A robot's electronics box has a 2 mm aluminium tray with a floor and two end walls, 290 mm long outside, 333 wide and 201.5 high, with 10 mm radii at the walls' top corners. This part joins the walls, must be watertight against the tray all round, and backs a sponge gasket under the cover's edges, 25.5 mm wide and set 0.5 mm in from the tray's outside. Measure from one end wall's outside, the centreline and the floor's underside; left and right are as seen from that wall, looking into the tray with its floor down. M4 cover screws enter the top at 37 mm, ±88 from the centreline, and at 275 mm, 0 and ±120. Each side takes them 14 mm up at 15, 145 and 275 mm; 125 up at 15; and at 275, 140 up on the left and 110 on the right. Boards of 160 × 110 mm go in afterwards, and a driver must reach two screws on the floor at 18 mm, ±36. The box must keep rain out. Thirty are built a year.

The gasket needs an unbroken, level backing, so I make the frame as one sheet bent over the tray like a bridge, instead of joining strips. It is 2 mm 5052-H32, the same thickness as the tray, which suits the seam weld.

It fits between the end walls, 286 mm long, and its outer faces lie flush with their edges. The bends have 8 mm inner and 10 mm outer radii to match the walls' corners.

Large windows leave a 24 mm border, wide enough for pressed-in M4 nuts in 5.4 mm holes. With the tray's 2 mm edge it makes 26 mm, which backs the 25.5 mm gasket. The gasket therefore lies across the weld, which must be dressed flush. At one end the top widens to 46 mm, because two screws sit 37 mm in. A 14 mm rib along the middle supports the cover.

Each half of the top opens at least 216 × 159 mm, so the boards pass. Two 8 mm holes let the driver through to the floor screws.

The part in build123d (millimetres):

```python
"""Box frame. The tray's flange, seam welded to it all round.
The end wall that is measured from has its outside at x = 0, and the tray runs from it toward -x; left is -y, and z = 0 is the floor's underside."""

from math import radians, sin, tan
from build123d import *

SIDES = (-1, 1)
Y = Vector(0, 1, 0)
Z = Vector(0, 0, 1)
DOWN = (Align.CENTER, Align.CENTER, Align.MAX)
CLINCH = {4: (5.4, 7.9, 2), 5: (6.4, 8.7, 2), 6: (8.75, 11, 4)}  # hole, body, height
GASKET_T = 2
MODULE_EAR = 6
MODULES = {"Drive controller": (64, 100, 32, 5), "Breaker": (36, 74, 36, 2), "Contactor": (38, 70, 38, 3), "Bus bar": (38, 60, 20, 3), "Junction box": (100, 36, 20, 8),
           "Radio modem": (80, 56, 26, 3), "Converter": (50, 56, 28, 2), "Video switch": (72, 50, 22, 6), "Video transmitter": (24, 60, 18, 3),
           "Fuse block": (60, 24, 30, 4)}  # length, width, height, terminals
BOX_H, BOX_HALF, BOX_DEEP, BOX_T, BOX_COVER_T, BOX_BEND = 290, 170, 205, 2, 1.5, 12
FRAME_HALF, FRAME_TOP = BOX_HALF - BOX_COVER_T - GASKET_T, BOX_DEEP - BOX_COVER_T - GASKET_T
FRAME_W = 26
FRAME_RIB = 14
FRAME_TAB = (48, 105)
LATCHES, COVER_FIXINGS = [(-37, -88), (-37, 88)], [(-275, y) for y in (-120, 0, 120)]
SIDE_FIXINGS = {side: [(-275, z), (-275, 14), (-145, 14), (-15, 14), (-15, 125)] for side, z in zip(SIDES, (140, 110))}
BOX_MODULES = [("Radio modem", -90, -90), ("Converter", -90, 5), ("Video switch", -90, 95), ("Fuse block", -18, 0)]


def aim(at, z_dir, x_dir=None):
    """A place whose z axis points along z_dir."""
    return Location(Plane(origin=at, x_dir=x_dir, z_dir=z_dir))


def ears(module):
    return [(side * (MODULES[module][0] / 2 + MODULE_EAR), 0) for side in SIDES]


BOX_SEATS = [(name, Location((x, y, BOX_T), (0, 0, 90))) for name, x, y in BOX_MODULES]
LATCH_SEATS = [Pos(x, y, BOX_DEEP) for x, y in LATCHES]
COVER_SEATS = [Pos(x, y, BOX_DEEP) for x, y in COVER_FIXINGS] + [aim((x, side * BOX_HALF, z), side * Y) for side in SIDES for x, z in SIDE_FIXINGS[side]]
FRAME_SEATS = [seat * Pos(0, 0, -BOX_COVER_T - GASKET_T) for seat in LATCH_SEATS + COVER_SEATS]


def outline(*points):
    """A polygon of (x, y) corners, or (x, y, radius) where they are rounded."""
    ring, rounds = [Vector(p[0], p[1]) for p in points], []
    for k, (p, at) in enumerate(zip(points, ring)):
        back, on = (ring[k - 1] - at).normalized(), (ring[(k + 1) % len(ring)] - at).normalized()
        half = radians(back.get_angle(on)) / 2
        rounds.append([at + back * (p[2] / tan(half)), at + (back + on).normalized() * (p[2] / sin(half) - p[2]), at + on * (p[2] / tan(half))] if len(p) == 3 else [at])
    with BuildSketch(mode=Mode.PRIVATE) as sketch:
        with BuildLine():
            for corner, following in zip(rounds, rounds[1:] + rounds[:1]):
                if len(corner) == 3:
                    ThreePointArc(*corner)
                Line(corner[-1], following[0])
        make_face()
    return sketch.sketch


def folded(t, radius, *points):
    """The section of bent sheet: points run along one face, the metal lies to their left, radius is the inner one."""
    path = [Vector(p) for p in points]
    normals = [Z.cross(b - a).normalized() for a, b in zip(path, path[1:])]
    face, back = [], []
    for p, before, after in zip(path, normals[:1] + normals, normals + normals[-1:]):
        q, turn = p + (before + after) * (t / (1 + before.dot(after))), before.cross(after).Z
        face.append((p.X, p.Y, radius + t * (turn > 0))[:3 if turn else 2])
        back.append((q.X, q.Y, radius + t * (turn < 0))[:3 if turn else 2])
    return outline(*face, *back[::-1])


def holes(d, depth, *places):
    """Holes that go down each place's z axis."""
    with Locations(*places):
        Cylinder(d / 2, depth, align=DOWN, mode=Mode.SUBTRACT)


out = 0
t = BOX_T
inset = BOX_T
hole = CLINCH[4][0]

half, top, (tab, tab_half) = FRAME_HALF + out, FRAME_TOP + out, FRAME_TAB
window = [(FRAME_W - BOX_H, FRAME_RIB / 2, 5), (FRAME_W - BOX_H, BOX_HALF), (-FRAME_W, BOX_HALF), (-FRAME_W, tab_half, 5), (-tab, tab_half, 5), (-tab, FRAME_RIB / 2, 5)]
with BuildPart() as rim:
    extrude(Plane.YZ.offset(-inset) * folded(t, BOX_BEND - GASKET_T + out - t, (half, inset), (half, top), (-half, top), (-half, inset)), amount=2 * inset - BOX_H)
    fillet(rim.edges().filter_by(Axis.Y).group_by(Axis.Z)[0], BOX_T)
    for side in SIDES:
        extrude(Plane.XY.offset(FRAME_W) * outline(*[(p[0], side * p[1], *p[2:]) for p in window]), amount=BOX_DEEP, dir=Z, mode=Mode.SUBTRACT)
    holes(hole, t, *[seat * Pos(0, 0, out) for seat in FRAME_SEATS])
    holes(8, t, *[dict(BOX_SEATS)["Fuse block"] * Pos(*p, top - BOX_T) for p in ears("Fuse block")])  # for the driver

result = rim.part
```
